When a robot's elbow runs past its range at full speed, a lug brings 630 J against a one-shot cushion, which may push back with no more than 50 kN. Two cushions serve each arm, so 600 are made a year, and a used one is replaced on site. It stands on a cast face with one M10 thread. From that face to the lug's contact there are 40 mm, of which a plug-in polyurethane cap takes the last 4. The M10 screw's head is 16 mm across and 10 mm high, and must not be struck when the cushion is spent.

A thin steel tube that folds up in rings gives a nearly even force, which takes the most energy in a short length. I make it a cup, so that one screw through its floor holds it.

With 40 mm in all and 4 mm for the cap, the cup is 36 mm long. A 4 mm floor leaves 32 mm of wall. At 34 mm outside and 1.6 mm thick, the wall's section is 163 mm²; S235 at about 245 MPa folds at 40 kN. It shortens by some 65%, or 21 mm, and takes about 830 J, so 630 J leaves a reserve.

The folded wall is still 11 mm high, just above the 10 mm screw head.

The force follows the wall, so inside and outside are turned in one chucking from normalised bar. That keeps the thickness even all round. The floor has a plain 10.5 mm hole. The folding force is still to be proved on a press.

CAD program (build123d, mm):

```python
"""Elbow crush cup."""

from typing import NamedTuple
from build123d import *

X = Vector(1, 0, 0)
Z = Vector(0, 0, 1)
CUT = Mode.SUBTRACT
LEAD_IN = 0.5
PITCH = {3: 0.5, 4: 0.7, 5: 0.8, 6: 1, 8: 1.25, 10: 1.5, 12: 1.75, 16: 2, 20: 2.5, 24: 3}
BUFFERS = {2: (42, 50), 3: (34, 40)}
CUP_WALL = {2: 2.6, 3: 1.6}
CUP_FLOOR = 4
BUFFER_T = 4


class Holes(NamedTuple):
    """A row of like holes. kind: drill, tap, ream or flat (counterbore, spot face); above: metal that stands before the mouth; fine: the pitch of a fine thread."""
    name: str
    spots: list
    way: Vector
    d: float
    depth: float
    kind: str = "drill"
    through: bool = True
    above: float = 0
    sink: float = 0
    fine: float = 0

    @property
    def pitch(self):
        return self.fine or PITCH[self.d]


class Turned(NamedTuple):
    """A turned piece along z: where it starts, and each step's diameter and end, outside and inside."""
    start: float
    outside: list
    inside: list


def facing(at, way, across=None):
    """A frame at a point, with its z along way."""
    way = Vector(way)
    return Location(Plane(Vector(at), across or (X if abs(way.X) < 0.01 else Z.cross(way)), way))


def outline(points, plane=Plane.XY, radius=0):
    """A sketch through corners (u, v) or (u, v, radius)."""
    with BuildSketch() as sketch:
        Polygon(*[p[:2] for p in points], align=None)
        for p in points:
            if r := p[2] if len(p) > 2 else radius:
                fillet(sketch.vertices().sort_by_distance((*p[:2], 0))[0], r)
    face = sketch.face()
    return plane * (face if face.normal_at().Z > 0 else -face)


def turned(profile, frame=Location(), mode=Mode.ADD):
    """Revolves (radius, height) corners about the z of a frame."""
    revolve(frame * outline(profile, Plane.XZ), Axis(frame), mode=mode)


def stepped(start, steps, sense=1):
    """(radius, height) corners of a row of steps, outside or, with sense -1, inside. The ends and all shoulders from 1.4 high have a lead-in."""
    corners, sizes = [], [None, *[d for d, _ in steps], None]
    for k, (d, end) in enumerate(steps):
        for z, way, beside in ((start, 1, sizes[k]), (end, -1, sizes[k + 2])):
            if d and (beside is None or sense * (d - beside) > 2.8):
                corners += [(d / 2 - sense * LEAD_IN, z), (d / 2, z + way * LEAD_IN)][::way]
            elif d != beside:
                corners.append((d / 2, z))
        start = end
    return corners


def turned_steps(form):
    turned(stepped(form.start, form.outside) + stepped(form.start, form.inside, -1)[::-1])


def drill(*rows):
    for row in rows:
        mouths = [facing(Vector(p), row.way) for p in row.spots]
        up = (Align.CENTER, Align.CENTER, Align.MIN)
        with Locations(*[m * Pos(0, 0, -row.above) for m in mouths]):
            Cylinder(row.d / 2, row.depth + row.above, align=up, mode=CUT)
        with Locations(*mouths):
            if row.kind == "tap" and not row.through:
                Cylinder(round(row.d - row.pitch + 0.01, 1) / 2, row.depth + 2 * row.pitch, align=up, mode=CUT)
            if row.sink:
                Cone(row.sink / 2, row.d / 2, (row.sink - row.d) / 2, align=up, mode=CUT)


CUPS = {n: Turned(0, [(d, length - BUFFER_T)], [(0, CUP_FLOOR), (d - 2 * CUP_WALL[n], length - BUFFER_T)]) for n, (d, length) in BUFFERS.items()}
CUP_HOLE = Holes("screw", [Z * CUP_FLOOR], -Z, 10.5, CUP_FLOOR)
form = CUPS[3]
holes = [CUP_HOLE]

with BuildPart() as part:
    turned_steps(form)
    drill(*holes)

result = part.part
```
